- Lower body of a folding camera drone, carrying everything else. Datum: nose y=0, centreline x=0, ground z=0; mm.
- Upright 2.5 mm hinge pins: front (±24, 40.5), with a washer under the arm resting at z=38.8; rear (±24.5, 115.5), z=9.4. Their 4.4 mm heads bear from below at z=36.2 and 6.8. Open arms point 18.8° forward and 32° aft of abeam; they fold 102° rearward and 115° forward.
- 1.7 mm screws, as x, y, z:
  - hinge plates: ±19.1, 48.9 and ±14.4, 38.9, 47.1; ±19.6, 123.9 and ±14.9, 113.9, 17.7
  - battery bay: ±6, 48.3, 47.8; ±20.5, 97, 25.4
  - gimbal: ±7, 41.2, 47.8
  - top shell, from below: ±25.5, 24.3, 46.6; ±13, 128.3, 19.2
  - belly cover: ±14.8, 60 and ±6, 112, 6.4
- Top shell's edge: z=47.3, falling to 19.2 between y=88 and 92.
- Belly opening 25 wide, y=56 to 107; card slot in the stern, 14.4 wide, z=18.2 to 20.9.
- Each rear arm's three 0.8 mm motor leads slide into the body at y=107.4, about z=12, as the arm folds.
- Thrust: up to 0.14 N·m per hinge.
- 30,000 a year; every gram counts.

So many seats at fixed heights in one light body call for a moulding, and 30,000 a year pays for the tool. I choose PC-ABS, as a tub with 1.15 mm walls, and 1.25 mm in the stern, which carries the rear hinges.

The front hinges sit high, so a deck 1.4 mm thick at its front edge ties them across the body. A slide from the front forms the space under it. The rear hinges sit near the floor, where 1.3 mm ribs link their screw bosses to each other and to the rear screw wells; these take the rotors' thrust.

Each open arm needs a firm stop, so a buttress stands beside every pin, its face following the arm's side at the open angle. Ribs back the buttresses. The sides of the arm slots lean 3°, because the mould's halves shut on each other there. Main ribs have a 0.4 mm radius at the foot. The top shell's screws sit in deep wells.

The part in CadQuery (millimetres):

```python
"""Middle frame."""

import math
import cadquery as cq

WALL = 1.0
FRAME_WALL, STERN_WALL = 1.15, 1.25  # the stern carries the rear hinges
DRAFT, LEAST_DRAFT, SHUT_OFF = 1.0, 0.6, 3.0  # the last where the mould's steel shuts on steel
CORNER, RIB, RIB_ROOT = 0.5, 1.3, 0.4  # inside radius between walls; a rib's thickness, and the radius at its foot
GAP = 0.15  # seams between covers
BOSS, PILOT, CLEAR, HEAD_ROOM, WELL = 3.8, 1.4, 2.0, 3.7, 5.6  # for 1.7 mm thread-forming screws
SEAM_Z, SKIRT_Z, SKIRT_TOP_Y, SKIRT_FOOT_Y = 47.3, 19.2, 88, 92
FRONT_POST, REAR_POST = (25.5, 24.3), (13, 128.3)  # shell screws
POST_Z, MOUNT_Z = 46.6, 47.8
BELLY_Z, WAIST_Z = 6.4, 21
FRAME = [
    (19, 18.2, 20.2, 22.5, 38.5, 31.4, 39.2, 32.0),
    (30, 18.0, 20.0, 22.3, 37.2, 30.8, 37.5, 31.3),
    (44, 17.7, 19.7, 22.0, 36.4, 29.0, 37.0, 29.5),
    (64, 17.5, 19.5, 21.6, 35.8, 26.0, 37.2, 26.4),
    (82, 17.5, 19.5, 21.4, 35.5, 23.9, 37.6, 24.3),
]
STERN = [
    (86, 19.5, 23.5, 23.75, 35.5, 23.8, 37.6, 23.95),
    (100, 20.0, 23.4, 23.65, 35.5, 23.7, 37.6, 23.85),
    (124, 19.5, 23.2, 23.45, 35.5, 23.5, 37.6, 23.65),
    (130.8, 18.0, 22.8, 23.05, 35.5, 23.1, 37.6, 23.25),
    (133.2, 9.0, 11.5, 11.75, 35.5, 11.8, 37.6, 11.95),
]
CHIN = [(50.7, BELLY_Z), (35, 30), (32.5, 36.2), (18, 37.7)]  # y, z of the flank's front edge
LUG = [(17, 102.3, 0), (30.4, 112, 2), (30.6, 127.5, 1), (17, 127.5, 0), (12, 126, 0), (12, 104, 0)]  # under the rear hinge
FRONT_SLOT = [(60, 29.5, 0), (22, 29.5, 0), (20.9, 50.2, 0), (27.6, 62, 0), (60, 62, 0)]
REAR_SLOT = [(60, 104, 0), (17.6, 105, 0), (17.6, 127.6, 0), (60, 127.6, 0)]
DECK_Y, DECK_T = (36.5, 51), 1.4
BELLY_HATCH = (12.5, 56, 107)  # half width, from, to
BELLY_SCREWS = [(14.8, 60), (6, 112)]
CARD_SLOT = (7.2, 18.2, 20.9)  # half width, from, to: for a microSD card, 11 x 1
BARREL_D = 10.4
SHIM_T = 0.2
PIN_D = 2.5
PIN_SEAT = -2.8
PIN_HEAD = (4.4, 0.7)
PLATE_Z = 8.1
PLATE_EAR = (-8, 5.5)
PLATE_TURN = -25
BUTTRESS_H, BUTTRESS_DEPTH = 3.0, 2.6  # the frame's stop, for the open arm
LEAD_GUIDE = (107.4, 2.4, 11.2)  # y, width and floor of the notch through which a rear arm's leads slide
FRONT = dict(
    pivot=(24, 40.5, 39.0), heading=-18.8, wire_side=1, buttress=(6, 10.2),
    beam=[(1, -0.3, 9.0, 7.6), (8, -2.6, 8.4, 7.8), (16, -4.8, 7.4, 8.0), (30, -3.8, 7.0, 8.3), (55, -2.0, 6.8, 8.2), (73, -0.8, 6.6, 7.6), (78.5, -0.5, 8.2, 6.9), (83, -0.1, 13.5, 6.4)],
    rim=[(-12, 0.6, 0), (72, 0.6, 3), (79, -2.8, 3), (112, -2.8, 0)],
)
REAR = dict(
    pivot=(24.5, 115.5, 9.6), heading=32, wire_side=-1, buttress=(5.6, 10.2),
    beam=[(1, 0.2, 9.0, 7.6), (7, 1.5, 8.4, 8.6), (14, 2.8, 7.4, 9.3), (28, 2.4, 7.0, 10.4), (50, 1.4, 6.8, 11.1), (66, 0.6, 6.6, 11.5), (71.2, 0.3, 8.2, 11.6), (75.7, 0, 13.5, 11.6)],
    rim=[(-12, 0.15, 0), (66, 2.5, 3), (105, 2.5, 0)],
)
MOUNT_SCREW = (7, 41.2)
BAY_Z = (25.4, 48.9)
BAY_TAB = (6, 48.3)
BAY_EAR = (20.5, 97)
EAR_BOSS = 3.5


def tan(degrees):
    return math.tan(math.radians(degrees))


def pairs(*places):
    """The places and their mirror images across the centre line."""
    return [(side * x, *rest) for x, *rest in places for side in ((1, -1) if x else (1,))]


def whole(half):
    """A closed outline from the corners of its +x half."""
    return [*half, *((-x, *rest) for x, *rest in reversed(half) if x)]


def oblong(x0, x1, y0, y1, r=0):
    return [(x0, y0, r), (x1, y0, r), (x1, y1, r), (x0, y1, r)]


def row_at(rows, t):
    """The row at t, on smooth curves through the given rows that never overshoot them."""
    k = max(0, min(len(rows) - 2, sum(r[0] <= t for r in rows) - 1))
    h = rows[k + 1][0] - rows[k][0]
    s = (t - rows[k][0]) / h

    def slope(j, i):
        p, q = ((rows[b][i] - rows[b - 1][i]) / (rows[b][0] - rows[b - 1][0]) for b in (max(j, 1), min(j + 1, len(rows) - 1)))
        return 2 * p * q / (p + q) if p * q > 0 else 0

    return [(1 + 2 * s) * (1 - s) ** 2 * rows[k][i] + s * (1 - s) ** 2 * h * slope(k, i) + s * s * (3 - 2 * s) * rows[k + 1][i] + s * s * (s - 1) * h * slope(k + 1, i)
            for i in range(1, len(rows[0]))]


def steps(start, end, count):
    return [start + (end - start) * k / (count - 1) for k in range(count)]


def inset(corners, by):
    """The outline with each side moved inward."""
    points = [cq.Vector(c[0], c[1], 0) for c in corners]
    way = math.copysign(1, sum(a.cross(b).z for a, b in zip(points, points[1:] + points[:1])))
    moved = []
    for k, p in enumerate(points):
        a, b = (p - points[k - 1]).normalized(), (points[(k + 1) % len(points)] - p).normalized()
        q = p + cq.Vector(-a.y - b.y, a.x + b.x, 0) * (way * by / (1 + a.dot(b)))
        ease = corners[k][2] if len(corners[k]) > 2 else 0
        moved.append((q.x, q.y, ease and max(ease - by * way * a.cross(b).z / (1 + a.dot(b)), 0.25)))
    return moved


def outline(corners, axis="z", at=0.0, flowing=False):
    """A closed wire square to the axis. Corners are (u, v, ease): each is rounded from that far before it to that far after it."""
    place = {"x": lambda u, v: cq.Vector(at, u, v), "y": lambda u, v: cq.Vector(u, at, v), "z": lambda u, v: cq.Vector(u, v, at)}[axis]
    points, ends, edges = [place(*c[:2]) for c in corners], [], []
    for k, p in enumerate(points):
        a, b = points[k - 1] - p, points[(k + 1) % len(points)] - p
        ease = corners[k][2] if len(corners[k]) > 2 else 0
        before, after = min(ease, 0.45 * a.Length), min(ease, 0.45 * b.Length)
        if not flowing:
            before = after = min(before, after)
        ends.append((p + a.normalized() * before, p, p + b.normalized() * after))
    for (start, p, end), (following, *_) in zip(ends, ends[1:] + ends[:1]):
        if (end - start).Length > 1e-6:
            edges.append(cq.Edge.makeBezier([start, p, end]) if flowing else cq.Edge.makeTangentArc(start, p - start, end))
        edges.append(cq.Edge.makeLine(end, following))
    return cq.Wire.assembleEdges(edges)


def slab(corners, start, end, draft=0.0, axis="z"):
    """The outline drawn out along the axis, narrowing from start to end by the draft."""
    first = outline(corners, axis, start)
    if draft:
        return cq.Solid.makeLoft([first, outline(inset(corners, abs(end - start) * tan(draft)), axis, end)], True)
    return cq.Solid.extrudeLinear(first, [], cq.Vector(*((end - start) * (axis == name) for name in "xyz")))


def block(x0, x1, y0, y1, z0, z1):
    return cq.Solid.makeBox(x1 - x0, y1 - y0, z1 - z0, cq.Vector(x0, y0, z0))


def post(place, d, start, end, draft=0.0):
    """A round boss or hole along z, of diameter d at start, narrowing by the draft."""
    origin, way = cq.Vector(*place, start), cq.Vector(0, 0, math.copysign(1, end - start))
    length = abs(end - start)
    if draft:
        return cq.Solid.makeCone(d / 2, d / 2 - length * tan(draft), length, origin, way)
    return cq.Solid.makeCylinder(d / 2, length, origin, way)


def boss(place, root, top, d=BOSS):
    """A screw boss, of diameter d at its free end."""
    return post(place, d, top, root, -0.75)


def between(a, b):
    """The distance between two places, and the frame at the first that has x towards the second."""
    along = cq.Vector(*b, 0) - cq.Vector(*a, 0)
    return along.Length, cq.Location(cq.Plane(origin=(*a, 0), xDir=along, normal=(0, 0, 1)))


def rib(a, b, foot, top, thickness=RIB):
    """An upright rib between two places."""
    length, place = between(a, b)
    return slab(oblong(-0.3, length + 0.3, -thickness / 2, thickness / 2), foot, top, LEAST_DRAFT).moved(place)


def cove(a, b, floor, thickness=RIB, radius=RIB_ROOT):
    """The round foot of a rib or wall between two places, sunk a little into it and into the floor."""
    length, place = between(a, b)
    half, z = thickness / 2 - 0.03, floor - 0.02
    toe, knee = ([cq.Vector(0, side * y, height) for side in (1, -1)] for y, height in ((half + radius, z), (half, z + radius)))
    arcs = [cq.Edge.makeTangentArc(start, cq.Vector(0, 0, -1), end) for start, end in zip(knee, toe)]
    profile = cq.Wire.assembleEdges([*arcs, cq.Edge.makeLine(*toe), cq.Edge.makeLine(*knee)])
    return cq.Solid.extrudeLinear(profile, [], cq.Vector(length, 0, 0)).moved(place)


def pilot(place, mouth, floor):
    """The cored hole for a thread-forming screw, with its lead-in."""
    return post(place, PILOT, mouth, floor, LEAST_DRAFT).fuse(post(place, PILOT + 0.5, mouth, mouth + math.copysign(0.3, floor - mouth), 42))


def both(*shapes):
    return [*shapes, *(shape.mirror("YZ") for shape in shapes)]


def group(*shapes):
    """The shapes on one stack, to be joined or cut at once."""
    return cq.Workplane("XY").newObject(list(shapes))


def under_seam(shift):
    """All that lies below the seam between the top shell and the frame."""
    return slab([(-40, SEAM_Z + shift), (SKIRT_TOP_Y + shift, SEAM_Z + shift, 0.8), (SKIRT_FOOT_Y + shift, SKIRT_Z + shift, 1.5), (170, SKIRT_Z + shift), (170, -30), (-40, -30)], -70, 70, axis="x")


def frame_section(y, top):
    belly, waist, x2, z2, x3, z3, seam = row_at(FRAME, y) if y <= FRAME[-1][0] else next(r[1:] for r in STERN if r[0] == y)
    return whole([(belly, BELLY_Z, 0.9), (waist, WAIST_Z, 2), (x2, z2, 0.8), (x3, z3, 3), (seam + (top - SEAM_Z) * tan(DRAFT), top, 0)])


def frame_body(wall=0.0, stern=None):
    """The frame's outside; with a wall, the room in it, open at the front and on top. The stern may have a wall of its own."""
    stern = stern or wall
    shifts = [0.6 * wall, 0.6 * stern, 0, 0, -0.8 * stern, -stern]

    def wires(ys, moves):
        sections = []
        for y, move in zip(ys, moves):
            section = frame_section(y, SEAM_Z + 0.5 + 3 * wall)
            if wall:
                section = inset(section, wall if y < STERN[0][0] else stern)
            sections.append(outline(section, "y", y + move, flowing=True))
        return sections

    fore = cq.Solid.makeLoft(wires(steps(FRAME[0][0], FRAME[-1][0], 10), steps(-wall, shifts[0], 10)))
    aft = cq.Solid.makeLoft(wires([r[0] for r in (FRAME[-1], *STERN)], shifts), True)
    lean = slab([(STERN[-1][0] - stern - 0.9, 0), (STERN[-1][0] - stern - 0.1, WAIST_Z), (140, WAIST_Z), (140, 0)], -30, 30, axis="x")
    return fore.fuse(aft).cut(lean)


def hinge_place(arm):
    """The hinge plate's frame, at the foot of the left arm's barrel."""
    return cq.Location(arm["pivot"], (0, 0, 1), PLATE_TURN)


def hinge_screws(arm):
    return [(hinge_place(arm) * cq.Location((PLATE_EAR[0], side * PLATE_EAR[1], 0))).toTuple()[0][:2] for side in (1, -1)]


def before_chin():
    return slab([(CHIN[0][0] + 1.0, BELLY_Z - 1.5), *CHIN, (CHIN[-1][0], BELLY_Z - 1.5)], -40, 40, axis="x")


def arm_slots():  # their sides lean for the shut-off
    slots = (slab(plan, arm["pivot"][2] - SHIM_T, 60, -SHUT_OFF) for plan, arm in ((FRONT_SLOT, FRONT), (REAR_SLOT, REAR)))
    return both(*(cq.Workplane(obj=slot).faces("<Z").edges().fillet(CORNER).val() for slot in slots))


def buttress(arm):
    """The left arm's open stop: its face follows the side of the arm's beam, at the beam's lower edge."""
    way = -arm["wire_side"]
    (rim_x0, rim_z0, _), (rim_x1, rim_z1, _) = arm["rim"][:2]
    face = []
    for x in steps(*arm["buttress"], 4):
        middle, width, top = row_at(arm["beam"], x)
        rim = rim_z0 + (rim_z1 - rim_z0) * (x - rim_x0) / (rim_x1 - rim_x0)
        face.append((x, middle + way * (width / 2 + (top - 4 - rim) * tan(1.5) + 0.01)))
    (x0, y0), (x1, y1) = face[0], face[-1]
    plan = [*face, (x1 - 0.5, y1 + way * BUTTRESS_DEPTH), (x0 - 0.5, y0 + way * (BUTTRESS_DEPTH + 1.2))]
    return slab(plan, -SHIM_T - 1, BUTTRESS_H - SHIM_T - 0.1).moved(cq.Location(arm["pivot"], (0, 0, 1), arm["heading"]))


front_pivot, rear_pivot = FRONT["pivot"], REAR["pivot"]
deck, lug = front_pivot[2] - SHIM_T, rear_pivot[2] - SHIM_T
post_z = SKIRT_Z - GAP
front_bosses = [*((p, front_pivot[2] + PLATE_Z) for p in pairs(*hinge_screws(FRONT))), *((p, MOUNT_Z) for p in pairs(MOUNT_SCREW, BAY_TAB))]
rear_bosses = [*((p, rear_pivot[2] + PLATE_Z) for p in pairs(*hinge_screws(REAR))), *((p, BAY_Z[0]) for p in pairs(BAY_EAR))]

room = cq.Workplane(obj=frame_body(FRAME_WALL, STERN_WALL))
room = room.cut(slab([(DECK_Y[0], deck - DECK_T), (DECK_Y[1], deck - DECK_T - 0.25), (DECK_Y[1], deck), (DECK_Y[0], deck)], -25, 25, axis="x"))  # deck between the front hinges
foot = [(21, 54.2), (19.2, DECK_Y[1] - 0.3), (20.1, DECK_Y[1] - 0.3)]  # of the wall behind the arm's slot
room = room.cut(group(*both(
    slab([(20.5, 29), (34, 29), (34, 63), (24, 63), *foot], WAIST_Z + 4, deck, LEAST_DRAFT),
    post(front_pivot[:2], BARREL_D + 0.8, deck - DECK_T + 0.1, deck),
)))
room = room.edges().filter(
    lambda e: abs(e.Center().x) > 19 and DECK_Y[0] + 5 < e.Center().y < DECK_Y[1] - 5 and abs(e.Center().z - deck + DECK_T) < 0.2
).fillet(CORNER)  # under the deck
room = room.cut(group(*both(slab([(19.1, 50), (29, 50), (29, 63), (26.1, 63)], deck - 0.2, SEAM_Z + 4, LEAST_DRAFT))))  # wall behind the arm's slot
room = room.cut(group(*both(post(rear_pivot[:2], BARREL_D + 0.8, BELLY_Z, lug))))
room = room.cut(group(*(boss(p, 37, POST_Z, d=WELL) for p in pairs(FRONT_POST)), *(boss(p, BELLY_Z, post_z + 1, d=WELL) for p in pairs(REAR_POST))))
room = room.cut(group(*(slab(oblong(x - 2.2, x + 2.2, y, 136), BELLY_Z, post_z + 1, LEAST_DRAFT) for x, y in pairs(REAR_POST))))  # webs from the rear wells to the stern
room = room.cut(group(*(boss(p, BELLY_Z, BELLY_Z + 5.5) for p in pairs(*BELLY_SCREWS))))

frame = cq.Workplane(obj=frame_body())
frame = frame.union(group(*both(cq.Solid.makeLoft([outline(inset(LUG, by), "z", z, flowing=True) for by, z in ((2.2, BELLY_Z + 0.4), (0.1, lug - 1), (0, lug))], True))))
frame = frame.cut(room).intersect(under_seam(-GAP))
frame = frame.cut(group(before_chin(), *arm_slots()))
frame = frame.union(group(*both(*(buttress(arm).intersect(block(0, LUG[1][0], 0, LUG[3][1] - 0.2, z - 0.5, 60)) for arm, z in ((FRONT, deck), (REAR, lug))))))
frame = frame.union(group(*(post(p, WELL - 0.4, post_z - 0.5, SKIRT_Z) for p in pairs(REAR_POST))))  # seats for the top shell's bosses
frame = frame.union(group(*(boss(p, deck - 0.5, top) for p, top in front_bosses)))
(x0, y0), (x1, y1) = MOUNT_SCREW, hinge_screws(FRONT)[1]
frame = frame.union(slab(whole([(x0, y0 - 0.6), (x1, y1 - 0.6), (x1, y1 + 0.6), (x0, y0 + 0.6)]), deck - 0.5, deck + 6, LEAST_DRAFT))  # rib from hinge to hinge
frame = frame.union(group(cove(*pairs(MOUNT_SCREW), deck, 1.2), *both(cove(MOUNT_SCREW, (x1, y1), deck, 1.15))))
fore, aft = sorted(hinge_screws(REAR))
ribs = ((0, fore[1]), fore), ((19, LUG[0][1]), fore), (fore, aft), (aft, REAR_POST)
frame = frame.union(group(*both(*(rib(a, b, BELLY_Z + 0.9, lug + 6.8) for a, b in ribs))))  # against the rotors' thrust
floor, stern = BELLY_Z + STERN_WALL, STERN[-1][0] - STERN_WALL - 0.6
frame = frame.union(group(cove(*pairs(fore), floor), *both(*(cove(a, b, floor) for a, b in ribs[1:]))))
frame = frame.union(cove(*pairs((REAR_POST[0] - 2, stern + CORNER / 2)), floor, CORNER, CORNER))
y, width, floor = LEAD_GUIDE
frame = frame.cut(group(*both(slab([(y - width / 2, floor, 1), (y + width / 2, floor, 1), (y + width / 2 + 0.4, lug + 7), (y - width / 2 - 0.4, lug + 7)], 15.5, 19, axis="x"))))
ties = (FRONT_POST, (FRONT_POST[0] + 3.6, FRONT_SLOT[0][1]), deck), (aft, (rear_pivot[0] + 1.5, REAR_SLOT[2][1] - 1.3), lug)
frame = frame.union(group(*both(*(rib(a, b, z - 0.6, z + BUTTRESS_H - 0.3, 1.6) for a, b, z in ties))))  # behind the buttresses
frame = frame.union(group(*(post(p, PIN_HEAD[0] + 2.5, deck - 0.8, front_pivot[2] + PIN_SEAT, DRAFT) for p in pairs(front_pivot[:2]))))
frame = frame.cut(group(*(post(p, PIN_HEAD[0] + 0.3, front_pivot[2] + PIN_SEAT, 30, -DRAFT) for p in pairs(front_pivot[:2]))))  # seats of the pins' heads
frame = frame.union(group(*(
    boss(p, BELLY_Z, top, d=EAR_BOSS).intersect(frame_body(WALL / 2)) if top > SKIRT_Z else boss(p, BELLY_Z + 0.6, top)
    for p, top in rear_bosses
)))
frame = frame.cut(block(-CARD_SLOT[0], CARD_SLOT[0], 131, 136, *CARD_SLOT[1:]))
frame = frame.cut(slab(oblong(-BELLY_HATCH[0], BELLY_HATCH[0], *BELLY_HATCH[1:], 2), BELLY_Z - 1, BELLY_Z + 2))
frame = frame.cut(group(*(pilot(p, top, top - 4.8) for p, top in front_bosses + rear_bosses), *(pilot(p, BELLY_Z, BELLY_Z + 4.5) for p in pairs(*BELLY_SCREWS))))
for places, top in ((pairs(FRONT_POST), POST_Z), (pairs(REAR_POST), post_z)):  # wells for the shell screws
    frame = frame.cut(group(*(post(p, HEAD_ROOM, top - 1.3, top - 14, -0.6) for p in places), *(post(p, CLEAR, top - 2, top + 1) for p in places)))
for pivot in (front_pivot, rear_pivot):  # bores for the hinge pins
    top, seat = pivot[2] - SHIM_T, pivot[2] + PIN_SEAT
    frame = frame.cut(group(*(post(p, PIN_D + 0.1, top, top - 4) for p in pairs(pivot[:2])), *(post(p, PIN_D + 0.7, seat, seat + 0.35, 45) for p in pairs(pivot[:2]))))

result = frame
```
